A racing quadcopter carries its battery strapped beneath a flat plate full of screw heads. Something must lie between them to protect the soft pack and keep it from sliding.

- The pack is 35 mm wide, 72 mm long and weighs 180 g. Allow for a crash at 100 g.
- From the plate's centre, button heads 5.7 mm across and 1.65 mm high sit at (±9.19, ±9.19) and (±16.75, ±21).
- A driver must reach every head once the pack is off, with this part still in place.
- It stays on the plate when the battery is changed, in damp and dirt.
- 3,000 are needed a year.

The pack needs grip and a little cushioning, which calls for rubber. EPDM stands weather, and self-adhesive strip stays on the plate without further fasteners. A steel-rule die cuts outline and holes in one stroke.

The strip is 3 mm thick, so the pack rides 1.35 mm clear of the screw heads. In the crash it presses with 0.18 kg x 981 m/s² = 177 N on about 970 mm², or 0.18 MPa, mild for this rubber.

Four 6.5 mm holes leave 0.4 mm around the inner heads and let the driver in. The outer heads stay outside the outline: the corners are rounded to 5 mm and pass them with 1.4 mm to spare. The pad is 35 mm wide, like the pack, and 35.6 mm long at its sides, drawn in to 27 mm at the middle.

The model, in build123d:

```python
"""Battery pad. Sticks under the lower centre plate."""

from math import sqrt
from build123d import *

ROOT_BOLT_R = 13
SEAT_T, SEAT_W, SEAT_L, SEAT_WAIST = 3, 35, 42, 24
SEAT_CORNER, SEAT_WAIST_R, SEAT_HOLE = 5, 12, 6.5
ROOT_BOLTS = ROOT_BOLT_R * sqrt(2)


def corners(shape, *places):
    """The vertices of a sketch at these places."""
    return [shape.vertices().sort_by_distance(Vector(place))[0] for place in places]


SEAT_OUTLINE = [(way * x, way * y, radius) for way in (1, -1) for x, y, radius in (
    (SEAT_W / 2, SEAT_L / 2, SEAT_CORNER), (0, SEAT_WAIST / 2, SEAT_WAIST_R), (-SEAT_W / 2, SEAT_L / 2, SEAT_CORNER))]

with BuildPart() as pad:
    with BuildSketch() as outline:
        Polygon(*[(x, y) for x, y, _ in SEAT_OUTLINE], align=None)
        for x, y, radius in SEAT_OUTLINE:
            fillet(corners(outline, (x, y)), radius)
    extrude(amount=SEAT_T)
    with GridLocations(ROOT_BOLTS, ROOT_BOLTS, 2, 2):
        Hole(SEAT_HOLE / 2)

result = pad.part
```
